This carrier takes the torque of three planets to the next stage's sun, inside a greased wheel hub. Measure heights from its lower face. The sun enters from below by 6 mm. Its end has 33 teeth of module 0.6, turned down to 20.4 mm across, and must be held without play. The planets are 30 mm across and 10 wide, on a 20.7 mm orbit, each with a 0.5 mm washer on both sides and 0.3 mm of end play. They turn on 8 mm h6 pins. An input gear 13.8 mm across reaches down to 7.4 in the centre. A plate, held by three M4 screws, will close the top and hold the pins' other ends. Fixed teeth surround the space at 69 mm diameter. Peak torque is 44 N m at about 460 rpm. The carrier has no bearing of its own. 300 a year.

With no bearing to centre it, the carrier floats on its gears, so it should be compact and stiff. I turn it in one piece from 42CrMo4 at about 30 HRC, 64 mm across, which leaves 2.5 mm to the fixed teeth.

The bottom plate is 7 mm thick. Its bore is broached with 33 tooth spaces that grip the sun's own teeth, so the sun needs no separate spline. They grip only the tips, by 0.02 mm on the diameter, which centres the sun; the flanks, which must carry the peak torque, have 0.02 mm of play, so this fit alone would not hold the sun without play. Sun and bore are therefore degreased and joined with a high-strength retaining compound that fills this 0.02 mm. At peak the flanks see 44 N m / 0.0098 m = 4490 N on 33 x 0.8 x 6 mm, or 28 N/mm2, as pressure on a thin film, which the cured compound bears. It cures before the hub is greased, and from then on sun and carrier are replaced together.

Three pockets of 16 mm radius are milled from the side, 1 mm larger than the planets. They are 11.3 mm high for planet, washers and play. The steel left between them forms three posts, which carry the closing plate and take its M4 threads.

At peak each pin sees 44 N m / 3 / 0.0207 m = 709 N. The pin holes are reamed to 7.97 mm for a tight fit, within a 0.015 mm position zone, so that the planets share this load and any closing plate fits.

The model, in build123d:

```python
"""First carrier. Its lower face lies at z = 8."""

import math
from build123d import *

LEAD_IN = 0.5
PRESS = 0.02  # off the diameter of the spline's spaces, so that they grip the tips of the sun's teeth
PIN_PRESS = 0.03  # off the diameter of a planet pin's reamed hole; the pins are h6, as the needles that run on them ask
CORE = {3: 2.5, 4: 3.3, 5: 4.2, 6: 5, 8: 6.8}
DRILL_POINT = 140
MODULE = 0.6
BACKLASH = 0.06
FIRST_SUN = 21
FIRST_PLANET = 48
SECOND_SUN = 33
FIRST_ORBIT = MODULE * (FIRST_SUN + FIRST_PLANET) / 2
PLANET_ANGLES, POST_R, POCKET_D = (0, 120, 240), 26, 32
WASHER_T = 0.5
END_PLAY = 0.3
FIRST_FLOOR = 15
FIRST_W = 10
FIRST_CARRIER_R = 32
FIRST_PLATE_T = 7
FIRST_TOP = FIRST_FLOOR + FIRST_W + 2 * WASHER_T + END_PLAY
FIRST_PIN = (8, 22)
SUN1_ROOM_R = 11
POST_THREAD, POST_DRILL = 10, 13
SPLINE_BORE_R, SPLINE_R, SPLINE_PLAY = 9.35, 10.2, 0.02  # the second sun's teeth, turned down, are its spline in the first carrier; retaining compound fills the play at their flanks
DOWN = (Align.CENTER, Align.CENTER, Align.MAX)


def polar(r, angle):
    return r * math.cos(math.radians(angle)), r * math.sin(math.radians(angle))


def circle_of(r, angles):
    return [polar(r, a) for a in angles]


def spread(count, first=0):
    return [first + 360 * k / count for k in range(count)]


def broken(corners):
    """A profile's points; a third number on a corner is its chamfer."""
    points = []
    for k, (r, z, *edge) in enumerate(corners):
        if not edge:
            points.append((r, z))
            continue
        for other in (corners[k - 1], corners[(k + 1) % len(corners)]):
            way = math.dist((r, z), other[:2])
            points.append((r + (other[0] - r) * edge[0] / way, z + (other[1] - z) * edge[0] / way))
    return points


def half_section(corners):
    """The sketch that a turned piece is revolved from."""
    with BuildSketch(Plane.XZ) as section:
        with BuildLine():
            Polyline(*broken(corners), close=True)
        make_face()
    return section.sketch


def at_height(z, points):
    return Locations(*[(x, y, z) for x, y in points])


def bore(d, depth):
    Cylinder(d / 2, depth, align=DOWN, mode=Mode.SUBTRACT)


def drilled(d, depth, point=DRILL_POINT):
    bore(d, depth)
    with Locations((0, 0, -depth)):
        Cone(0, d / 2, d / 2 / math.tan(math.radians(point / 2)), align=DOWN, mode=Mode.SUBTRACT)


def tapped(d, thread, depth, point=DRILL_POINT):
    bore(d, thread)
    drilled(CORE[d], depth, point)


def tooth(module, teeth, root, tip, thicker):
    """One flank of a 20 degree involute tooth from root to tip, as (radius, degrees off the tooth's middle)."""
    pressure = math.radians(20)
    base = module * teeth / 2 * math.cos(pressure)
    involute = lambda angle: math.tan(angle) - angle
    half = lambda r: math.degrees((math.pi / 2 + thicker / module) / teeth + involute(pressure) - involute(math.acos(base / max(r, base))))
    start = max(root, base)
    return [(r, half(r)) for r in (root, start, 0.6 * start + 0.4 * tip, tip)]


def gear(module, teeth, root, tip, thicker, z, first=0):
    """A toothed outline at height z, with a tooth's middle at the angle first."""
    flank = tooth(module, teeth, root, tip, thicker)
    rising, falling = ([(*polar(r, first + side * a), z) for r, a in flank] for side in (-1, 1))
    with BuildLine() as one:
        for points in (rising, falling):
            if flank[1][0] > root:
                Line(*points[:2])
            ThreePointArc(*points[1:])
        Line(rising[-1], falling[-1])
        Line(falling[0], (*polar(root, first + 360 / teeth - flank[0][1]), z))
    return Face(Wire([edge.rotate(Axis.Z, a) for a in spread(teeth) for edge in one.edges()]))


POST_HOLES = circle_of(POST_R, spread(3, 60))


def planet_pockets(orbit, floor, top):
    """Room for three planets; the posts that stay between them carry the closing plate."""
    with BuildSketch(Plane.XY.offset(floor)) as pockets:
        with PolarLocations(orbit + POCKET_D / 2, len(PLANET_ANGLES)):
            SlotCenterToCenter(POCKET_D, POCKET_D)
    extrude(pockets.sketch, top - floor, dir=(0, 0, 1), mode=Mode.SUBTRACT)
    with at_height(top, POST_HOLES):
        tapped(4, POST_THREAD, POST_DRILL)


FIRST_PLATE_Z = FIRST_FLOOR - FIRST_PLATE_T
FIRST_CARRIER_PROFILE = [(SPLINE_BORE_R, FIRST_PLATE_Z, 0.3), (FIRST_CARRIER_R, FIRST_PLATE_Z, LEAD_IN), (FIRST_CARRIER_R, FIRST_TOP, 0.3), (SUN1_ROOM_R, FIRST_TOP), (SUN1_ROOM_R, FIRST_FLOOR), (SPLINE_BORE_R, FIRST_FLOOR)]
SPLINE = (MODULE, SECOND_SUN, SPLINE_BORE_R - 0.1, SPLINE_R - PRESS / 2, SPLINE_PLAY - BACKLASH)

with BuildPart() as carrier:
    revolve(half_section(FIRST_CARRIER_PROFILE), Axis.Z)
    planet_pockets(FIRST_ORBIT, FIRST_FLOOR, FIRST_TOP)
    with at_height(FIRST_FLOOR, circle_of(FIRST_ORBIT, PLANET_ANGLES)):
        bore(FIRST_PIN[0] - PIN_PRESS, FIRST_PLATE_T)
    extrude(gear(*SPLINE, FIRST_PLATE_Z), FIRST_PLATE_T, dir=(0, 0, 1), mode=Mode.SUBTRACT)

result = carrier.part
```
